On the lower back of a rental robot sits a small panel with its stop button, its power button and its charging socket; we need 100 a year, for indoor use by people who may hit the stop in haste. It closes a rebate in the cover there that is 106 by 40 mm, with 9 mm corners, 2 mm deep, and has a 2 mm wide shoulder all round. Both buttons have M19 threads, 22 mm flanges and nuts 22 mm across flats, and the socket has an M16 thread, a 19 mm flange and a nut 19 mm across flats.

The rebate sets the outline, and the three fittings set the holes. What is left is their spacing, the fit and the way it is held.

I put the socket in the middle and a button on each side at 32 mm. The nuts' corners then stay 8 mm apart, so a spanner can turn them, and the two buttons are far enough apart not to be pressed together. The holes are 19.4 and 16.4 mm, 0.4 over the threads.

The panel is 2 mm thick, flush with the rebate's rim, and 0.3 mm smaller than the rebate on each side for adhesive. It rests on the shoulder, so a blow on the stop button goes into the cover and does not peel the glue.

It is sintered from PA12 and painted. At 100 a year a mould for a flat plate with three holes would not be worth making.

The model, in build123d:

```python
"""Button panel, drawn where it sits on the robot: X forward, Z up, its outer face at x = -118.5 and the middle of its socket hole at y = 0, z = 25."""

import math
from build123d import *

CUT = Mode.SUBTRACT
FAR = 600  # beyond any piece


def polar(radius, angle, centre=(0, 0)):
    return centre[0] + radius * math.cos(math.radians(angle)), centre[1] + radius * math.sin(math.radians(angle))


def belt(*wheels):
    """The outline that a belt takes round circles (u, v, radius), anticlockwise. A negative radius is an inside corner, none a sharp one."""
    wheels = [(*w, 0)[:3] for w in wheels]
    runs = []
    for (u0, v0, r0), (u1, v1, r1) in zip(wheels, wheels[1:] + wheels[:1]):
        out = math.degrees(math.atan2(v1 - v0, u1 - u0) - math.acos((r0 - r1) / math.hypot(u1 - u0, v1 - v0)))
        runs.append((polar(r0, out, (u0, v0)), polar(r1, out, (u1, v1)), out))
    edges = []
    for (u, v, r), (_, arrive, before), (leave, end, after) in zip(wheels, runs[-1:] + runs, runs):
        wrap = (after - before) % 360 if r > 0 else -((before - after) % 360)
        if r and 0.01 < abs(wrap) < 359.99:
            edges.append(Edge.make_three_point_arc(arrive, polar(r, before + wrap / 2, (u, v)), leave))
        edges.append(Edge.make_line(leave, end))
    return Face(Wire(edges))


def outline(*corners):
    """A polygon through corners (u, v, radius), anticlockwise, each rounded to its radius."""
    wheels = []
    for before, corner, after in zip(corners[-1:] + corners, corners, corners[1:] + corners[:1]):
        here, radius = Vector(corner[:2]), (*corner, 0)[2]
        a, b = (Vector(before[:2]) - here).normalized(), (Vector(after[:2]) - here).normalized()
        centre = here + (a + b).normalized() * (radius / math.sin(math.radians(a.get_angle(b)) / 2))
        wheels.append((centre.X, centre.Y, math.copysign(radius, b.cross(a).Z)))
    return belt(*wheels)


def rect(u0, u1, v0, v1, radius=0):
    return outline((u0, v0, radius), (u1, v0, radius), (u1, v1, radius), (u0, v1, radius))


def disc(radius, u=0, v=0):
    return Face(Wire.make_circle(radius, Plane((u, v, 0))))


def pad(plane, low, high, *faces, mode=Mode.ADD):
    """Extrudes sketches on a plane from one level to another."""
    extrude([plane.offset(low) * face for face in faces], amount=high - low, dir=plane.z_dir, mode=mode)


def along_x(x0, x1, *faces, mode=Mode.ADD):
    """Sketches in (y, z)."""
    pad(Plane.YZ, x0, x1, *faces, mode=mode)


BOND = 0.15  # for epoxy; the panel leaves twice that all round
BUTTON_Z = 25
BUTTON_PITCH = 32


def grown(face, by):
    return Face(face.outer_wire().offset_2d(by))


BUTTON_PANEL = rect(-53, 53, BUTTON_Z - 20, BUTTON_Z + 20, 9)
BUTTON_X = -119

with BuildPart() as panel:
    along_x(BUTTON_X + 0.5, BUTTON_X + 2.5, grown(BUTTON_PANEL, -2 * BOND))
    along_x(-FAR, 0, *(disc(r, k * BUTTON_PITCH, BUTTON_Z) for k, r in ((-1, 9.7), (0, 8.2), (1, 9.7))), mode=CUT)

result = panel.part
```
